- End cover of a conveyor drum motor: it turns with the drum on a standing shaft and takes the drive from a ring gear.
- Datum z = 0: the drum's outer end face. A frame plate stands 2.5 mm outside it.
- Shell: begins at z = 2.5, 80.5 mm outside; bore 77.3 mm to z = 9.5, then 77 mm from 10.5 to 36.5.
- Labyrinth ring, 40.05 mm outside: z = 0 to 4. Oil seal 25 x 40 x 7: z = 4 to 11.
- Ball bearing 20 x 42 x 12: z = 12.5 to 24.5.
- Ring gear: face at z = 22.5, 65 mm centring bore 2.3 mm deep, six M3 screws on 70.5 mm.
- Two M8 x 1 oil plugs, opposite each other, with 12 mm heads 4 mm high including sealing ring.
- Load: 2,080 N on the bearing, 12.9 Nm, 51 rpm.
- Nightly jets and alkaline cleaners, IP66; oil inside.
- Workshops must be able to remove it.
- 3,000 a year.

Alkaline cleaners attack aluminium, so I turn this part from 304 bar. Bearing seat and spigot are cut in one chucking, which keeps the shell true to the shaft.

Screws through the end face would add pockets for dirt. Instead the 77.05 mm spigot is pressed 0.05 mm tight into the shell, with retaining compound, up to a 2.5 mm rim. Ahead of the press fit, an O-ring 2 mm thick lies in a 74.1 mm groove. The shell's wider mouth leaves it 1.6 mm, a squeeze of 20%.

Inside, a 1.5 mm rib separates seal and bearing and is the bearing's stop. The ring gear centres on a 64.93 mm step, so its screws only clamp.

The oil ports lie on a 56 mm circle, midway between gear screws. Their seats are 4.5 mm deep and keep the plugs 0.5 mm below the face. The same threads take a puller. The oil is drained through them first, as it would scald when hot; then, warmed to 150 °C, the compound lets go and the housing comes out with its bearing and seal.

The model, in CadQuery:

```python
"""Front housing."""

from math import cos, radians, sin
import cadquery as cq

SHELL_END_D = 80.5
SEAT_D = 77
MOUTH_D = 77.3
RIM, RIM_CHAMFER, EDGE = 2.5, 0.8, 0.3
HOUSING_L = 24.5
RIB_D = 37
GROOVE_D, GROOVE_W, GROOVE_AT = 74.1, 3, 4.5  # O-ring 73 x 2, squeezed 20%
PLUG_D, PLUG_PITCH, PLUG_L, PLUG_CIRCLE, PLUG_ANGLES = 8, 1, 8, 56, (90, 270)  # DIN 908 M8 x 1 oil ports
PLUG_SEAT_D = 13
PLUG_SEAT = 4.5
PRESS = 0.02
SHELL_PRESS = 0.05
SLIP = 0.07
CHAMFER, LEAD = 0.5, 1


class Ring:
    def __init__(self, bore, d, w):
        self.bore, self.d, self.w = bore, d, w


MAIN = Ring(20, 42, 12)
SEAL = Ring(25, 40, 7)
MAIN_BORE = MAIN.d - PRESS
LABYRINTH_W = 4
REGISTER_D = 65
REGISTER = 2
RING_SCREWS = 6
RING_CIRCLE = 70.5
RING_TAP = 6


def polar(r, angle):
    return r * cos(radians(angle)), r * sin(radians(angle))


def on_circle(d, angles):
    return [polar(d / 2, angle) for angle in angles]


RING_HOLES = on_circle(RING_CIRCLE, range(0, 360, 360 // RING_SCREWS))
PLUGS = on_circle(PLUG_CIRCLE, PLUG_ANGLES)
MAIN_AT = HOUSING_L - MAIN.w
RING_AT = HOUSING_L - REGISTER


def half_section(*points):
    """The half section of a round piece, from (diameter, z) corners."""
    return cq.Workplane("XZ").polyline([(d / 2, z) for d, z in points]).close()


def bore(d, start, end, at):
    """Flat-bottomed holes along z."""
    return cq.Workplane("XY", origin=(0, 0, start)).pushPoints(at).circle(d / 2).extrude(end - start)


HOUSING_RIM = [(SHELL_END_D - 2 * RIM_CHAMFER, 0), (SHELL_END_D, RIM_CHAMFER), (SHELL_END_D, RIM - EDGE), (SHELL_END_D - 2 * EDGE, RIM)]
SEAL_SEAT = [(SEAL.d + 2 * CHAMFER, 0), (SEAL.d, LEAD), (SEAL.d, LABYRINTH_W + SEAL.w), (RIB_D, LABYRINTH_W + SEAL.w)]
MAIN_SEAT = [(MAIN.d + 2 * CHAMFER, HOUSING_L), (MAIN_BORE, HOUSING_L - CHAMFER), (MAIN_BORE, MAIN_AT), (RIB_D, MAIN_AT)]


def housing_spigot(seat_end, hub_d):
    d, neck, neck_end = SEAT_D + SHELL_PRESS, MOUTH_D - 0.1, GROOVE_AT + GROOVE_W + LEAD
    return [(neck, RIM), (neck, GROOVE_AT), (GROOVE_D, GROOVE_AT), (GROOVE_D, GROOVE_AT + GROOVE_W), (neck, GROOVE_AT + GROOVE_W),
            (neck, neck_end), (d, neck_end + CHAMFER), (d, seat_end - LEAD), (d - 2 * EDGE, seat_end),
            (hub_d, seat_end), (hub_d, HOUSING_L - CHAMFER), (hub_d - 2 * CHAMFER, HOUSING_L)]


FRONT_SPIGOT = housing_spigot(RING_AT, REGISTER_D - SLIP)


def make_housing(spigot):
    return half_section(*HOUSING_RIM, *spigot, *MAIN_SEAT, *SEAL_SEAT[::-1]).revolve(360, (0, 0), (0, 1))


result = (
    make_housing(FRONT_SPIGOT)
    .cut(bore(PLUG_SEAT_D, 0, PLUG_SEAT, PLUGS))
    .cut(bore(PLUG_D, 0, PLUG_SEAT + PLUG_L + 2 * PLUG_PITCH, PLUGS))
    .cut(bore(PLUG_D - PLUG_PITCH, 0, HOUSING_L, PLUGS))
    .cut(bore(3, RING_AT, RING_AT - RING_TAP, RING_HOLES))
    .cut(bore(2.5, RING_AT, RING_AT - RING_TAP - 2, RING_HOLES))
)
```
